On a foam cutter's welded side frame, a tower slides along two parallel members. This is the inner one; 120 are needed a year.

Datum: middle of its length, x along it, y towards the table, z up from the sliding face.
- It fills the gap between two 40 mm square end tubes, whose facing sides are at x = ±830 and whose tops are at z = 0.
- Two glides of 20 mm diameter, 106 apart, run on its top with their centres at y = 30. They press with up to 80 N each at 15 mm/s, anywhere along it.
- A 6 mm steel plate, its top at z = 0, is welded to its side at y = 0 over the last 130 mm at each end.
- Sag in the middle: 1 mm at most.
- Nothing may stand beyond y = 60.
- Dry rooms. The frame is painted after welding.

The glides reach out to y = 40, and the end tubes are 40 square, so the same 40 x 40 tube fits flush at top and bottom. Its rounded edge leaves only the last 3 mm of a glide unsupported. In mild steel with a 2.5 mm wall it has a second moment of area of about 85,500 mm⁴. Both glides together put 160 N on it. At mid-length, taken as one load with free ends, that gives 160 × 1,660³ / (48 × 210,000 × 85,500) = 0.85 mm. The welded ends will make it less.

It is sawn square at both ends, 1,660 long, to butt against the end tubes. Welding closes both ends, so the hot gas needs a way out: one 4 mm vent at mid-length, in the underside, where it stays clear of the glides.

CAD program (FreeCAD, mm):

```python
"""Inner tube."""

import FreeCAD as App
import Part
from FreeCAD import Vector

TUBE, TUBE_R = 40, 3
TUBE_WALL = 2.5
FRAME_X = 870
VENT = 4  # lets the welding gas out of closed tubes
SPAN_X = FRAME_X - TUBE


def rounded_bar(length, size, radius):
    """Square bar along x from 0 to length at its centre line, with rounded long edges."""
    bar = Part.makeBox(length, size, size, Vector(0, -size / 2, -size / 2))
    long_edges = [e for e in bar.Edges if e.BoundBox.XLength > length / 2]
    return bar.makeFillet(radius, long_edges)


def square_tube(length):
    """Frame tube along x from 0 to length at its centre line."""
    outer = rounded_bar(length, TUBE, TUBE_R)
    inner = rounded_bar(length, TUBE - 2 * TUBE_WALL, TUBE_R - TUBE_WALL)
    return outer.cut(inner)


tube = square_tube(2 * SPAN_X)
tube = tube.cut(Part.makeCylinder(VENT / 2, TUBE, Vector(SPAN_X, 0, -TUBE)))

result = tube
Part.show(result)
```
